A nodding abdomen hangs on a two-armed fork. You have the right arm; the left one also takes the drive.

Datum: the hinge axis, at the centre plane of the body. Your inner face lies 40 mm to the right. The hinge pin is a shoulder screw that comes from the left, with a 16 mm shoulder ending at your inner face and an M12 thread, 18 mm long, beyond it. The pin must turn with the fork, not in it. A bush flange, 28 mm across, runs 0.5 mm from your inner face.

The two arms are joined by a crossbar of 8 mm steel plate, 28 mm high and centred on axis height. Its front face is 40 mm behind the axis.

Your side carries less than 0.5 kN, swinging 10° each way up to 25 times a minute. The pin's two holes must end up in line after the fork is joined. Twenty are needed yearly.

Making the pin turn with the fork means clamping it at one end, and this is the end with the thread. The hole is tapped M12, and the screw's shoulder pulls up against the inner face. In 8 mm of S355 plate there are four and a half turns, and the remaining 10 mm of thread leaves room for a thin lock nut outside.

The hole is tapped only after the fork is welded, in line with the hole in the other arm, because welding would pull finished holes out of line.

The outline is laser cut. A 20 mm radius round the hole backs the whole shoulder and gives the 28 mm bush flange a full face to run beside. Behind it the arm is a 28 mm high bar, matched to the crossbar. It ends 48 mm behind the axis, flush with the crossbar's rear face, so the weld runs along the full height.

CAD program (build123d, mm):

```python
"""Fork arm. The origin lies on the hinge axis in the inner face, 40 mm to the right of the datum; X points forward, Y up, Z outward to the right."""

import math
from build123d import *

THICK = 8
PIVOT_THREAD = 12
EYE_R = 12
FORK_BACK, FORK_H, ARM_R = 40, 28, 20


def polar(start, length, angle):
    return start[0] + length * math.cos(math.radians(angle)), start[1] + length * math.sin(math.radians(angle))


def hull(*circles):
    """The outline round two circles ((x, y), radius), of true arcs and tangents."""
    (a, p), (b, q) = circles
    angle = math.degrees(math.atan2(b[1] - a[1], b[0] - a[0]))
    flank = math.degrees(math.acos((p - q) / math.dist(a, b)))
    with BuildSketch(mode=Mode.PRIVATE) as shape:
        with BuildLine():
            first = ThreePointArc(polar(a, p, angle + flank), polar(a, p, angle + 180), polar(a, p, angle - flank))
            second = ThreePointArc(polar(b, q, angle - flank), polar(b, q, angle), polar(b, q, angle + flank))
            Line(first @ 1, second @ 0)
            Line(second @ 1, first @ 0)
        make_face()
    return shape.sketch


rocker = None
eye = PIVOT_THREAD

with BuildPart() as arm:
    with BuildSketch():
        Circle(ARM_R)
        Rectangle(FORK_BACK + THICK, FORK_H, align=(Align.MAX, Align.CENTER))
        if rocker:
            add(hull(((0, 0), ARM_R), (rocker, EYE_R)))
    extrude(amount=THICK)
    Hole(eye / 2)
    if rocker:
        with Locations(rocker):
            Hole(8 / 2)  # M8

result = arm.part
```
